- A dealer opens this hatch to reach a drone motor's screws and plugs, then closes it again.
- Datum: motor axis, z 0 at the motor's seat, s towards the body.
- It closes the arm's open underside at z -8.5: a round pod of radius 22 that blends into a neck about 26 wide.
- At s 27.15 a fixed cover begins, whose underside is at z -13.2 there and falls by 3.6° towards the body, as the arm does from s 24 on; the two should look like one surface.
- Two bosses, 4.6 across, end at z -9.3 at s 0, ±15.5 sideways, and take 2.2 tapping screws with heads 4.2 x 1.8.
- Plugs inside reach down to z -11.2.
- Load: only knocks from stubble and stones, and the screws' clamping.
- Outdoors, with dust and light rain; 4,000 a year.

Knocks and repeated opening matter more than stiffness here, so the hatch is moulded in glass-filled PA6. The wall is 1.4 mm, which puts the inner floor at z -11.6, just under the plugs.

The outline follows the pod and neck, and the lower edge is rounded by 3.6 mm. The end towards the fixed cover leaves a 0.3 mm gap and leans by 1°, so it draws from the mould.

Two wells, 7.4 mm across, rise to the seam. Each nests 0.8 mm over its boss, which places the hatch before a screw goes in. From below, a 4.7 mm recess 2.1 mm deep hides the 1.8 mm screw head. That leaves 1.6 mm of material under the head.

The model, in FreeCAD:

```python
"""Pod cover. The hatch over the motor's screws and plugs. The body lies towards -x, so s is -x."""

import math
import FreeCAD as App
import Part
from FreeCAD import Vector

SIDES = (1, -1)
WALL = 1.4
DRAFT = 1.0
PLAY = 0.3
SMALL_CLEAR = 2.4
SMALL_BOSS = 4.6
PLATE_T = 1.21
SPACER_H = 15
POD_R = 22
POD_BLEND = 14
ROOT_TOP = -8
ARM_TIP, ARM_ROOT = (24, 13, 0, -13), (165, 18.5, ROOT_TOP, ROOT_TOP - SPACER_H + PLATE_T)  # s, half-width, top, underside
COVER_H = 4.5
POD_COVER_S, POD_SCREWS, POD_WELL = 27, [(0, side * 15.5) for side in SIDES], 2.1


def tan(degrees):
    return math.tan(math.radians(degrees))


def peg(d, tip, root, draft=DRAFT):
    """A boss or core pin along z: d across at its tip, wider towards its root."""
    way = math.copysign(1, root - tip)
    height = abs(root - tip)
    return Part.makeCone(d / 2, d / 2 + height * tan(draft), height, Vector(0, 0, tip), Vector(0, 0, way))


def across(points, width=600):
    """An outline in x and z, drawn through along y."""
    corners = [Vector(x, -width / 2, z) for x, z in points]
    return Part.Face(Part.makePolygon(corners + corners[:1])).extrude(Vector(0, width, 0))


def drill(shape, places, d, low, high):
    """Straight holes along z in the shape."""
    for x, y in places:
        shape = shape.cut(Part.makeCylinder(d / 2, high - low, Vector(x, y, low)))
    return shape


def arm_level(s):
    """The arm's underside at s."""
    k = min(max((s - ARM_TIP[0]) / (ARM_ROOT[0] - ARM_TIP[0]), 0), 1)
    return ARM_TIP[3] + k * (ARM_ROOT[3] - ARM_TIP[3])


def arm_beyond(lift, way):
    """All that lies above (1) or below (-1) the arm's underside, raised by lift."""
    line = [(-s, arm_level(s) + lift) for s in (-100, ARM_TIP[0], ARM_ROOT[0], 350)]
    return across([*line, (-350, way * 100), (100, way * 100)], 300)


def arm_outline(inset, z):
    """The round pod, blended into the sides of the arm; it ends well past the pod cover."""
    r, blend = POD_R - inset, POD_BLEND + inset
    angle = math.atan2(ARM_ROOT[1] - ARM_TIP[1] + 1, ARM_ROOT[0])
    along = Vector(-math.cos(angle), math.sin(angle), 0)
    out = Vector(math.sin(angle), math.cos(angle), 0)

    # the blend touches the pod's circle and the arm's side
    h = (ARM_TIP[1] - 1 - inset) * math.cos(angle) + blend
    centre = out * h + along * math.sqrt((r + blend) ** 2 - h ** 2)
    on_pod = centre * (r / (r + blend))
    on_arm = centre - out * blend
    middle = centre - (out + centre * (1 / (r + blend))).normalize() * blend
    end = on_arm + along * ((on_arm.x + 2 * POD_COVER_S) / math.cos(angle))

    def flip(p):
        return Vector(p.x, -p.y, p.z)

    curves = [
        Part.Arc(flip(on_pod), Vector(r, 0, 0), on_pod),
        Part.Arc(on_pod, middle, on_arm),
        Part.LineSegment(on_arm, end),
        Part.LineSegment(end, flip(end)),
        Part.LineSegment(flip(end), flip(on_arm)),
        Part.Arc(flip(on_arm), flip(middle), flip(on_pod)),
    ]
    return Part.Wire([curve.toShape() for curve in curves]).translated(Vector(0, 0, z))


def arm_form(inset=0):
    """The skin of the arm's cover, or the room that lies inset inside it; it runs on past the seam."""
    seam = (ARM_TIP[3] + ARM_ROOT[3]) / 2 + COVER_H
    outlines = [arm_outline(inset + rise * tan(DRAFT), seam - rise) for rise in (-16, 16)]
    form = Part.makeLoft(outlines, True, True).cut(arm_beyond(inset, -1))
    # the underside's edges along the pod and the arm's sides, not those straight across
    rim = [
        e for e in form.Edges
        if e.BoundBox.XLength > 0.1
        and all(abs(v.Z - arm_level(-v.X) - inset) < 0.01 for v in e.Vertexes)
    ]
    return form.makeFillet(3.6 - inset, rim)


def pod_side(more, lean):
    """All that lies on the motor's side of the seam between the two covers; lean gives the seam's face its draft."""
    s, z = POD_COVER_S + more, arm_level(POD_COVER_S)
    return across([*((-s - lean * rise * tan(DRAFT), z + rise) for rise in (-40, 40)), (100, z + 40), (100, z - 40)], 200)


POD_SEAM = ARM_TIP[3] + COVER_H

low = ARM_TIP[3]
cover = arm_form().common(pod_side(-PLAY / 2, -1))
cover = cover.cut(arm_form(WALL)).cut(arm_beyond(COVER_H, 1))
wells = [peg(7.4, POD_SEAM, low + 0.8).translated(Vector(x, y, 0)) for x, y in POD_SCREWS]  # wells that nest on the arm's bosses
cover = cover.multiFuse(wells).removeSplitter()
cover = drill(cover, POD_SCREWS, 4.7, low - 1, low + POD_WELL)
cover = drill(cover, POD_SCREWS, SMALL_BOSS + 0.2, POD_SEAM - 0.8, POD_SEAM)
cover = drill(cover, POD_SCREWS, SMALL_CLEAR, low, POD_SEAM)

result = cover
Part.show(result)
```
